Please design the floor of a laboratory sampler; we need 600 a year. Datum: the tray's axis, x to the right, y to the rear, z up from the bench. Feet hold the underside at z = 8.

It fits inside a plastic skirt: radius 150 round the datum, then a waist and a plinth 257 wide at y = 277, ending at y = 388.5.

M4 screws from below hold:
- the drive bridge at (±50, -98) and (±50, 22)
- the tower at (0, 264), (±55, 264) and (±80, 314)
- the cover's pillars at (±78, ±78) and (±94, 344)

Two press-in standoffs need 4.2 holes at (±17, 0). Three socket plates, 122 x 20.6, stand upright against y = 376, with M3 screws at x = ±56, z = 26, 47 and 68; sockets reach forward between the screws. The cover's opening round the plates is 136 wide at its top, z = 83, and 144 at the floor. A hand must get in from below round (0, 168).

The loaded machine weighs 150 N. A push on the tower tips it at about 35 N m fore and aft. Expect splashes.

The drive, the tower and the cover's pillars bolt to this floor, so I want one flat, stiff sheet: 2 mm steel DC01, laser-cut, folded once and zinc-plated. Its outline stays 1 mm inside the skirt.

The socket wall is the same sheet, turned up at the rear to z = 88 and 144 wide, so it needs no joint. A 101 x 61.6 window leaves room for the sockets. It runs from z = 16.2 to 77.8, which is 0.5 inside the outer plates' edges at 15.7 and 78.3. A window 64 high, up to z = 79.5, would leave a slit of 1.2 above the top plate, and splashes could get in there. Beside the window are six M3 clinch nuts, because 2 mm of steel gives an M3 screw only four turns.

At the tipping moment the tower's two rows of screws, 50 apart, carry 35 / 0.05 = 700 N. That is 350 N for each of the two rear screws, which M4 takes easily.

The hand opening is 115 x 120 with 8 mm corners. Four more clinch nuts at (±65, 118) and (±65, 218) take a cover. The M4 holes are 4.5 clearance holes, since their threads are in the parts above.

The part in build123d (millimetres):

```python
"""Base plate."""

from functools import cache
from build123d import *

WALL = 3
SHEET, BEND = 2, 2  # steel sheet and its inside radius
CLEAR = {2.2: 2.6, 2.9: 3.3, 3: 3.4, 4: 4.5, 4.2: 4.6, 6: 6.6}  # screw: clearance hole
CLINCH = {3: (4.2, 6.3, 1.5), 4: (5.4, 7.9, 2)}  # self-clinching nut: hole, body, height
FOOT_H = 8
FLOOR_Z = FOOT_H + SHEET
DRUM_R, WAIST_R, PLINTH_HALF, PLINTH_SIDE_R, PLINTH_CORNER_R, BASE_REAR_Y = 146.5, 150, 125, 330, 18, 385
SKIRT_OUT = 6.5
HATCH, HATCH_LAP = 120, 10  # the hand opening, and room round it for its cover
PILLARS = [(s * x, y) for x, y in ((78, -78), (78, 78), (94, 344)) for s in (-1, 1)]  # their screws' heads lie clear of the feet
PORT_W, PORT_TOP_Z, PORT_Y = 136, 83, 376
SLOT_SCREW_X = 56
SLOT_ZS = (26, 47, 68)
SLOT_WINDOW, SLOT_WINDOW_Z = (101, 61.6), 47  # ends 0.5 inside the outer plates' edges, against splashes
BRIDGE_SCREWS = [(x, y) for x in (-50, 50) for y in (-98, 22)]
ENCODER_HOLE_X = 17
BEAKER_R = 168
TOWER_SEAM_Y = 277
FRAME_SCREWS = [*((x, 264) for x in (-55, 0, 55)), (-80, 314), (80, 314)]
CUT, KEEP = Mode.SUBTRACT, Mode.INTERSECT


def corners(width, length, centre=(0, 0)):
    return [(centre[0] + i * width / 2, centre[1] + j * length / 2) for i in (-1, 1) for j in (-1, 1)]


def rectangle(width, length, radius=0, centre=(0, 0)):
    with BuildSketch() as sketch, Locations(centre):
        RectangleRounded(width, length, radius) if radius else Rectangle(width, length)
    return sketch.sketch


def discs(diameter, *centres):
    with BuildSketch() as sketch, Locations(*centres or [(0, 0)]):
        Circle(diameter / 2)
    return sketch.sketch


def outline(*points):
    """A polygon; a point's third number rounds that corner."""
    with BuildSketch() as sketch:
        Polygon(*(p[:2] for p in points), align=None)
        for p in points:
            if len(p) > 2 and p[2] > 0:
                fillet(sketch.vertices().sort_by_distance((*p[:2], 0))[0], p[2])
    return sketch.sketch


def prism(sketch, start, end, draft=0, along="z"):
    """The sketch at full size at start, drafted toward end. Along y it is drawn in x and z, along x in y and z."""
    plane, sign = {"z": (Plane.XY, 1), "y": (Plane.XZ, -1), "x": (Plane.YZ, 1)}[along]
    solids = []
    for face in sketch.faces():
        face, height = face if face.normal_at().Z > 0 else -face, Vector(0, 0, abs(end - start))
        solid = Solid.extrude_taper(face, height, draft) if draft else Solid.extrude(face, height)
        solids.append(plane * Pos(0, 0, sign * start) * (solid if sign * (end - start) > 0 else solid.mirror(Plane.XY)))
    return Part(solids)


def holes(diameter, centres, start, end, along="z", draft=0):
    return prism(discs(diameter, *centres), start, end, draft, along)


def folded(*points):
    """The section of sheet that is bent along this middle line."""
    line = [Vector(p) for p in points]
    ways = [(b - a).normalized() for a, b in zip(line, line[1:])]
    sides = {1: [], -1: []}
    for p, before, after in zip(line, [ways[0], *ways], [*ways, ways[-1]]):
        across = Vector(-(before + after).Y, (before + after).X) / (1 + before.dot(after))
        turn = before.cross(after).Z
        for side, edge in sides.items():
            q = p + across * (side * SHEET / 2)
            edge.append((q.X, q.Y, 0 if abs(turn) < 1e-6 else BEND if turn * side > 0 else BEND + SHEET))
    return outline(*sides[-1], *sides[1][::-1])


@cache
def base_plan(grow):
    """Drum, waist and the tower's plinth at the top of the skirt."""
    with BuildSketch() as plan:
        with Locations((0, BASE_REAR_Y + grow)):
            Rectangle(4 * PLINTH_HALF, BASE_REAR_Y, align=(Align.CENTER, Align.MAX))
        for side in (-1, 1):
            with Locations((side * (PLINTH_HALF - PLINTH_SIDE_R), TOWER_SEAM_Y)):
                Circle(PLINTH_SIDE_R + grow, mode=KEEP)
        Circle(DRUM_R + grow)
        fillet(plan.vertices().filter_by_position(Axis.Y, 0, DRUM_R), WAIST_R - grow)
        fillet(plan.vertices().group_by(Axis.Y)[-1], PLINTH_CORNER_R + grow)
    return plan.sketch


SLOT_SCREWS = [(x, z) for z in SLOT_ZS for x in (-SLOT_SCREW_X, SLOT_SCREW_X)]
HATCH_SCREWS = corners(HATCH + HATCH_LAP, HATCH - 2 * HATCH_LAP, (0, BEAKER_R))

bend_y, half = PORT_Y - SHEET - BEND, PORT_W / 2 + 4
with BuildPart() as plate:
    add(prism(base_plan(SKIRT_OUT - WALL - 1), FOOT_H, FLOOR_Z))
    add(prism(rectangle(2 * (half + SHEET), 40, 0, (0, bend_y + 20)), FOOT_H, FLOOR_Z), mode=CUT)
    add(prism(folded((bend_y - 5, FOOT_H + SHEET / 2), (PORT_Y - SHEET / 2, FOOT_H + SHEET / 2), (PORT_Y - SHEET / 2, PORT_TOP_Z + 5)), -half, half, along="x"))
    add(prism(rectangle(*SLOT_WINDOW, 2, (0, SLOT_WINDOW_Z)), bend_y, PORT_Y, along="y"), mode=CUT)
    add(holes(CLINCH[3][0], SLOT_SCREWS, bend_y, PORT_Y, "y"), mode=CUT)
    add(holes(CLEAR[4], PILLARS + FRAME_SCREWS + BRIDGE_SCREWS, FOOT_H, FLOOR_Z), mode=CUT)
    add(holes(4.2, [(-ENCODER_HOLE_X, 0), (ENCODER_HOLE_X, 0)], FOOT_H, FLOOR_Z), mode=CUT)
    add(prism(rectangle(HATCH - HATCH_LAP / 2, HATCH, 8, (0, BEAKER_R)), FOOT_H, FLOOR_Z), mode=CUT)
    add(holes(CLINCH[3][0], HATCH_SCREWS, FOOT_H, FLOOR_Z), mode=CUT)

result = plate.part
```
